Eight of these posts hold a quadcopter's top plate 35 mm above its deck, with a 0.9 kg battery strapped on the plate. An M3 screw enters each end on the axis and reaches up to 6 mm in. On two of the posts, a springy aerial holder with 5.9 mm bores is pushed down over the full length and must grip a 6 mm diameter. Manoeuvres double the battery's weight, crashes do worse, and every gram counts; the craft flies outdoors, and its 1,000 a year need 8,000 posts.

The 6 mm grip diameter is a standard bar size, so I start from bright 6061-T6 bar and leave its surface as the gripping face. Each post is a cut length, finished one half at a time in a collet. In aluminium, eight weigh about 17 g; in steel they would weigh 49 g.

Each end is threaded M3 for 7 mm, 1 mm more than the longest screw reaches, and drilled to 9.5 mm so that the tap has room for its chips. The two holes leave about 15 mm of solid metal in the middle. Around the thread the wall is 1.5 mm.

The full diameter runs 8 mm from each end, and between these lands the post is turned to 5.5 mm. A 0.3 mm chamfer at both ends leads the aerial holder on. Black anodising protects the surface outdoors.

CAD program (OpenSCAD, mm):

```openscad
// Standoff.

$fn = 96;

STANDOFF_L = 35;
STANDOFF_D = 6;
STANDOFF_WAIST = 5.5;
STANDOFF_END = 8;
STANDOFF_TAP = 7;  // depths
STANDOFF_DRILL = 9.5;

// The length of a drill's point.
function point_of(d, angle = 140) = d / 2 / tan(angle / 2);

// A round piece from its half section (radius, height).
module turned(points) {
    rotate_extrude() polygon(points);
}

r = STANDOFF_D / 2;
waist = STANDOFF_WAIST / 2;
edge = 0.3;
half = [
    [0, STANDOFF_DRILL + point_of(2.5)],
    [1.25, STANDOFF_DRILL],
    [1.25, STANDOFF_TAP],
    [1.5, STANDOFF_TAP],
    [1.5, 0],
    [r - edge, 0],
    [r, edge],
    [r, STANDOFF_END],
    [waist, STANDOFF_END + 1]
];

turned(concat(
    half,
    [for (i = [len(half) - 1 : -1 : 0]) [half[i][0], STANDOFF_L - half[i][1]]]
));
```
